- Links the five points of a clamping jaw, so that a point stalled on a stone is helped by its neighbours.
- Datum: the jaw's middle, y across.
- Two side arms, inner faces at y = ±382, close the ends.
- Three 10 mm teeth stand at y = 0 and ±193.5. There each is only about 35 mm deep, and a slot for this part weakens it.
- With the whole 16.5 kN grip on one tooth, that tooth is expected to dip about 3.5 mm relative to its neighbours.
- Scraped by roots and stones.
- 500 a year.

The tooth's dip bends this part, so more thickness means more stress. Between fixed neighbours 183.5 mm away, a bar of thickness t sees 3 × E × t × dip / length². At 8 mm that is about 150 MPa for each millimetre, or some 525 MPa at 3.5 mm. S355 would yield; 450 HB flat bar doesn't.

Eight millimetres also keeps the slots low in a tooth that is only 35 mm deep. The width of 50 mm lies along the tooth and gives the welds length.

It is one straight piece, 764 mm long, sawn square to fit between the arms. Short pieces between the teeth would put butt welds where the bending is greatest. Here the bar itself carries the bending past the teeth. At the arms it ends, and when an outer tooth is stalled the welds there carry the full bending, 525 MPa × 50 × 8² / 6 or 280 N·m. Fillets of 4 mm throat over the whole width, above and below, lie about 11 mm apart and take it at some 130 MPa. The weld toes at the teeth and at the arms will still tire if one tooth is stalled often.

The model, in CadQuery:

```python
"""Tie strip. One length from arm to arm, through the teeth, so that only the welds at its ends carry its bending.

Centred on the jaw's middle; its length lies along z here, which is y across the jaw.
"""

import cadquery as cq

PLATE = 10
TINE_PITCH = 173
TINE_Y = [(i - 2.5) * TINE_PITCH for i in range(6)]
BAY_Y = [y + TINE_PITCH / 2 for y in TINE_Y[:-1]]
FORK_Y, FORK_GAP = BAY_Y[-1], 72  # a side arm and a plate 72 mm inside it straddle a cylinder, midway between the two outermost tines of the rake below
ARM_Y = FORK_Y + (FORK_GAP + PLATE) / 2
CROSS_TUBE_L = 2 * ARM_Y - PLATE
STRIP_W = 50
STRIP_T = 8

strip = cq.Workplane("XY").box(STRIP_W, STRIP_T, CROSS_TUBE_L)

result = strip
```
